Where the cable enters a sealed motor housing, its end is buried in epoxy. The resin is poured in thin, and this small part must keep it from running down into the motor until it has set.

The datum is the centre of the cup's floor. The cup is round, 13.8 mm across at the floor, and opens upward by 1° a side. In its floor is a slot 4.2 × 6.4 mm, with the long side along y and its centre 0.5 mm off in x. Two insulated cores, 2.1 mm thick and 3.6 mm apart along y, come down through it. The cable's jacket ends 5.5 mm above the floor, and resin should get all round the cores below it.

It is pushed in by hand with the cores already threaded. After curing it has no more work to do. 20,000 a year.

The job lasts only until the resin sets, but a leak then ruins a motor, so every edge should be squeezed. A plain disc of EPDM does this.

It is 14.2 mm across, 0.4 more than the cup, and seals against the wall. The two holes are 1.8 mm for cores of 2.1, tight enough to hold the resin and still easy to thread. Between them 1.8 mm of rubber is left. The disc laps the slot by more than 3 mm all round, so it can't be pushed through.

At 2.5 mm thick it stands stiffly in the cup and leaves 3 mm below the jacket, where the resin can close round each core. Both faces are flat, so it can go in either way up. The mould needs only two pins.

The model, in build123d:

```python
"""Core grommet."""

from functools import cache
from build123d import *

NECK_BORE = 6.9
CORE_D = 2.1
CORE_PITCH = 3.6
GROMMET_T = 2.5


def disc(plane, radius, at=(0, 0)):
    with BuildSketch(plane) as sketch:
        with Locations(at):
            Circle(radius)
    return sketch.sketch


@cache
def make_core_grommet():
    """Squeezed into the neck and round both cores, it keeps the resin in until that has set."""
    with BuildPart() as grommet:
        extrude(disc(Plane.XY, NECK_BORE + 0.2), amount=GROMMET_T)
        with Locations((0, -CORE_PITCH / 2), (0, CORE_PITCH / 2)):
            Hole(CORE_D / 2 - 0.15)
    return grommet.part


result = make_core_grommet()
```
